Both ends of an open GT2 belt (2 mm pitch, 6 mm wide) must be fixed to a moving steel upright, 20 mm wide. Datum: the corner where the upright's inner face (y = 0) meets the top of its 3 mm foot (z = 0), at mid-width (x = 0). That inside corner has a 2 mm bend radius.

The belt's back lies on the upright, its middle at z 4.5, teeth facing away. From back to land it is 0.63 thick. The foot has two 3.4 mm holes at x ±5, y 7.5, reached only from below.

Wheels turn above z 8.4, and the belt's return run passes at y 12. One belt end pulls with up to 45 N, 25 N more than the other. Make it quick to undo for a new belt. 4,000 a year.

The belt needs a toothed wall facing the upright, and the screws must come from below. One moulding in glass-filled nylon gives both, with the teeth free once the tool exists.

The wall is 22 mm long and 2.5 mm thick, with ten half-round grooves at 2 mm pitch, five for each belt end. At 45 N each tooth carries 9 N. The wall's face stands 0.68 mm from the upright, just over the belt's 0.63 mm.

Two 6 mm bosses with 2.3 mm pilots take 2.9 mm thread-forming screws, so no nuts are needed. The 3.4 mm holes let the clamp be pushed against the belt before tightening. Webs 2 mm wide tie bosses to wall.

A relief 1.5 mm deep and 1 mm high clears the bend. The clamp is 8 mm high, under the wheels, and reaches y 10.5, clear of the return run. Draft is 0.5°.

CAD program (CadQuery, mm):

```python
"""Y belt clamp. A toothed wall on two bosses. It stands on the upright's foot, is pushed against the belt on the upright, and is screwed from below."""

import math
import cadquery as cq

PITCH = 2
TEETH = 20
PITCH_R = PITCH * TEETH / (2 * math.pi)
BELT_LAND = 0.25
BELT_Y = 176.2
CLAMP_W, CLAMP_T, CLAMP_H, CLAMP_SCREWS, CLAMP_IN = 22, 2.5, 8, 10, 7.5  # belt clamp; CLAMP_IN: from the upright to its screws
CLAMP_BOSS, CLAMP_PILOT, CLAMP_WEB, CLAMP_ROOT = 6, 2.3, 2, 0.6  # for thread-forming screws 2.9
DRAFT = 0.5  # of the small mouldings
BEAM_L = 366
SIDES = (-1, 1)  # along x
CLAMP_HOLES = [(a * CLAMP_SCREWS / 2, CLAMP_IN) for a in SIDES]
BELT_GRIP = round(BEAM_L / 2 - BELT_Y - PITCH_R + BELT_LAND, 2)  # from the upright to the belt's land
CLAMP_GROOVE, CLAMP_TEETH, CLAMP_RELIEF = 1.5, 10, (1.5, 1)  # five teeth of each end of the belt; the relief clears the upright's bend

wall_y = BELT_GRIP + CLAMP_T / 2
top = (
    cq.Sketch()
    .push([(0, wall_y)])
    .rect(CLAMP_W, CLAMP_T)
    .reset()
    .vertices()
    .fillet(0.2)
    .reset()
    .push(CLAMP_HOLES)
    .circle(CLAMP_BOSS / 2)
    .reset()
    .push([(x, (wall_y + CLAMP_IN) / 2) for x, _ in CLAMP_HOLES])
    .rect(CLAMP_WEB, CLAMP_IN - wall_y)
    .reset()
    .clean()
    # both ends of the webs
    .vertices(
        cq.selectors.BoxSelector(
            (-CLAMP_SCREWS / 2 - CLAMP_WEB, BELT_GRIP + CLAMP_T - 0.1, -1),
            (CLAMP_SCREWS / 2 + CLAMP_WEB, CLAMP_IN - CLAMP_BOSS / 2 + 0.5, 1),
        )
    )
    .fillet(CLAMP_ROOT)
    .reset()
)
clamp = cq.Workplane("XY").workplane(offset=CLAMP_H).placeSketch(top).extrude(-CLAMP_H, taper=DRAFT)

relief = cq.Workplane("XY", origin=(0, BELT_GRIP, 0)).box(CLAMP_W, *CLAMP_RELIEF, centered=(True, False, False))
grooves = (
    cq.Workplane("XY", origin=(0, BELT_GRIP, 0))
    .rarray(PITCH, 1, CLAMP_TEETH, 1)
    .circle(CLAMP_GROOVE / 2 + CLAMP_H * math.tan(math.radians(DRAFT)))
    .extrude(CLAMP_H, taper=DRAFT)
)
pilots = cq.Workplane("XY").pushPoints(CLAMP_HOLES).circle(CLAMP_PILOT / 2).extrude(CLAMP_H)

result = clamp.cut(relief).cut(grooves).cut(pilots)
```
